A gas spring helps to lift a heavy robot arm. It pushes on this pin, which stands out from the arm's iron heel on one side only.

Distances in mm along the pin from the middle of the spring's bearing, toward the heel:
- Spherical roller bearing 50 × 90 × 23 at 0. Its inner ring is to be clamped by a washer, Ø58, and an M10 screw from the free end.
- Lip seal 60 × 80 × 8 from 16 to 24.
- The spring's eye, Ø118, ends at 26 and swings with the arm.
- The heel's flat face, at least 104 across, is at 48. It has a Ø50 bore 26 deep and eight M8 threads, 16 deep, on Ø78.

Load: 26 to 35 kN across the pin in normal work, 43 kN at most, changing direction as the arm swings. 200 a year.

The moment at the heel is 43 kN × 48 mm = 2.06 kN m. A pin that was only pressed 24 deep into its Ø50 bore would bear on the iron's edge with 43 kN / (50 × 24) + 6 × 43 kN × 60 mm / (50 × 24²) = 573 MPa, too much for ductile iron; the 60 mm reach to the middle of the pressed length. So the pin gets a flange, Ø98 and 16 thick, which eight M8 screws of class 12.9, at their full torque, pull against the heel. With class 8.8 it would open at about 1.7 kN m. The pressed end, 0.05 oversize, only centres it and takes the side force.

The flange ends 32 from the bearing's middle, 6 clear of the swinging eye, and its screw heads are sunk.

Next comes a Ø60 collar, on which the seal runs and against which the bearing's ring is clamped. At its root the stress is 43 kN × 32 mm / 21,160 mm³ = 65 MPa. The journal is Ø50 and ends 1 mm inside the ring, so that the washer clamps the ring and not the pin.

I turn it from heat-treated 42CrMo4, grind both seats and blacken it.

The part in CadQuery (millimetres):

```python
"""Front pin. z = 0 is the bearing's middle, and z grows toward the free end: the heel's face is at z = -48."""

import math
import cadquery as cq

FIT = 0.04
PRESS = 0.05  # goes on to the front pin
PITCH = {3: 0.5, 4: 0.7, 5: 0.8, 6: 1, 8: 1.25, 10: 1.5, 12: 1.75, 16: 2, 20: 2.5, 24: 3}
TAP_DRILL = {3: 2.5, 4: 3.3, 5: 4.2, 6: 5, 8: 6.8, 10: 8.5, 12: 10.2, 16: 14, 20: 17.5, 24: 21}
CLEARANCE = {3: 3.4, 4: 4.5, 5: 5.5, 6: 6.6, 8: 9, 10: 11, 12: 13.5, 16: 17.5, 20: 22}
COUNTERBORE = {5: 10, 6: 11, 8: 15, 10: 18, 12: 20, 16: 26}

SPRING_Y = -165
PIN_D = 50
PIN_SEAT = 60
HEEL_FACE = -117
HEEL_DEPTH = 26
PIN_FLANGE, PIN_FLANGE_BOLTS = (98, 16), (8, 78, 22.5)  # stays shut to 2900 N m; the spring asks 2100 at most
EYE_BEARING = (50, 90, 23)

DRILL_POINT = 0.3  # diameters, 118 degrees


def chamfered(points, size=0.5):
    """Breaks the corners that are marked with a third item."""
    out = []
    for k, p in enumerate(points):
        if len(p) < 3:
            out.append(p)
            continue
        for other in (points[k - 1], points[(k + 1) % len(points)]):
            step = (size if p[2] is True else p[2]) / math.dist(p[:2], other[:2])
            out.append((round(p[0] + (other[0] - p[0]) * step, 3), round(p[1] + (other[1] - p[1]) * step, 3)))
    return out


PIN_R, RACE, COLLAR = (PIN_D - FIT / 2) / 2, EYE_BEARING[2] / 2, (PIN_SEAT - FIT) / 2
HEEL_AT = SPRING_Y - HEEL_FACE
PIN_FLANGE_AT = HEEL_AT + PIN_FLANGE[1]
FRONT_PIN = chamfered([
    (0, HEEL_AT - HEEL_DEPTH + 2),
    ((PIN_D + PRESS) / 2, HEEL_AT - HEEL_DEPTH + 2, 1),
    ((PIN_D + PRESS) / 2, HEEL_AT),
    (PIN_FLANGE[0] / 2, HEEL_AT, True),
    (PIN_FLANGE[0] / 2, PIN_FLANGE_AT, True),
    (COLLAR, PIN_FLANGE_AT),
    (COLLAR, -RACE, True),
    (PIN_R, -RACE),
    (PIN_R, RACE - 1, 1),
    (0, RACE - 1),
])

piece = cq.Workplane("XZ").polyline(FRONT_PIN).close().revolve(360, (0, 0, 0), (0, 1, 0))

# end screw
thread, depth = 10, 22
drill_depth = depth + 3 * PITCH[thread]
end_screw = (
    cq.Workplane("XZ", origin=(0, 0, RACE - 1))
    .polyline([
        (0, 0),
        (thread / 2, 0),
        (thread / 2, -depth),
        (TAP_DRILL[thread] / 2, -depth),
        (TAP_DRILL[thread] / 2, -drill_depth),
        (0, -drill_depth - DRILL_POINT * TAP_DRILL[thread]),
    ])
    .close()
    .revolve(360, (0, 0, 0), (0, 1, 0))
)
piece = piece.cut(end_screw)

# flange screws, with room for their heads
count, circle, start = PIN_FLANGE_BOLTS
result = (
    piece.copyWorkplane(cq.Workplane("XY", origin=(0, 0, PIN_FLANGE_AT)))
    .polarArray(circle / 2, start, 360, count)
    .cboreHole(CLEARANCE[8], COUNTERBORE[8], 8.5, PIN_FLANGE[1] + 1)
)
```
